A micro servo sits in a window in an upright plastic cheek, and this plate keeps its ears seated from outside. Each arm has two, so 300 a year.

Take the cheek's outer face as z = 0 and the centre of the servo case as origin. The case, 22.8 mm tall and 12.2 wide, stands 15.9 mm out of the face. The ears are flush with it, 32.3 mm overall. Two tapping-screw heads, 3.8 mm across and 1.65 high, stand on the ears 27.8 mm apart. The cheek has M3 holes 9 mm to each side of the centre. It is 36 mm wide and ends 18.9 mm above and 22.1 below the centre, with the top corners cut 9 × 9 mm. M3 screws clamp the plate to it: on one of the two plates their nuts lie outside, on the other their heads, both 5.5 mm across.

The servo's flat lead, about 3.6 × 1.2 mm, leaves the top end of the case 11.9 mm out from the face. It is already attached when the plate goes on. The servo may stall at 0.18 N m.

The plate has to pass over the case and still cover the ears, so it is a frame: 25.5 × 34 mm outside, with a 12.7 × 23.3 mm window. That leaves 5.35 mm at each end to cover the ears. Corners of 9 mm radius keep it inside the cut corners of the cheek.

It is 3 mm thick. The ear screws' heads would hold it off the face, so a slot 4.2 mm wide and 1.8 mm deep on the back clears them and leaves 1.2 mm above.

A notch, 4.6 mm wide and 2 mm deep, at the top of the window lets the lead through as the plate slides down the case. A chamfer at the window's back edge helps it on.

PLA, printed flat with the recess up. It is printed solid, since the rims beside the window are only about 6 mm wide and also hold the 3.2 mm screw holes.

CAD program (build123d, mm):

```python
"""Clamp plate. z = 0 lies on the cheek and the ears."""

from build123d import *

CLAMP_HOLE = 3.2
LEAD_IN = 0.4  # chamfer at the window's back edge
SERVO_L = 22.8
SERVO_W = 12.2
EAR_PITCH = 27.8
SEAT_PLAY = 0.5
SEAT_L, SEAT_W = SERVO_L + SEAT_PLAY, SERVO_W + SEAT_PLAY
CLAMP_W, CLAMP_L, CLAMP_T, CLAMP_R = 25.5, 34, 3, 9
EAR_HEAD_ROOM_D, EAR_HEAD_ROOM_H = 4.2, 1.8  # in the clamp plate, for the ear screws
CLAMP_PITCH = 18  # where the nuts are outside, they lie flat against the servo's case, which keeps them from turning
CLAMP_NOTCH_W, CLAMP_NOTCH_H = 4.6, 2


def seat_mouth(length, width):
    """The lead-in of a servo's seat, below z = 0."""
    with BuildPart() as mouth:
        with BuildSketch():
            Rectangle(length + 2 * LEAD_IN, width + 2 * LEAD_IN)
        extrude(amount=-LEAD_IN, taper=45)
    return mouth.part


with BuildPart() as plate:
    with BuildSketch():
        RectangleRounded(CLAMP_W, CLAMP_L, CLAMP_R)
        Rectangle(SEAT_W, SEAT_L, mode=Mode.SUBTRACT)  # MG90S case
        with Locations((0, SEAT_L / 2)):
            RectangleRounded(CLAMP_NOTCH_W, 2 * CLAMP_NOTCH_H, 1.5, mode=Mode.SUBTRACT)  # passes the lead
        with GridLocations(CLAMP_PITCH, 0, 2, 1):
            Circle(CLAMP_HOLE / 2, mode=Mode.SUBTRACT)
    extrude(amount=CLAMP_T)
    with BuildSketch():
        SlotCenterToCenter(EAR_PITCH, EAR_HEAD_ROOM_D, rotation=90)
    extrude(amount=EAR_HEAD_ROOM_H, mode=Mode.SUBTRACT)
    add(seat_mouth(SEAT_W, SEAT_L), rotation=(180, 0, 0), mode=Mode.SUBTRACT)

result = plate.part
```
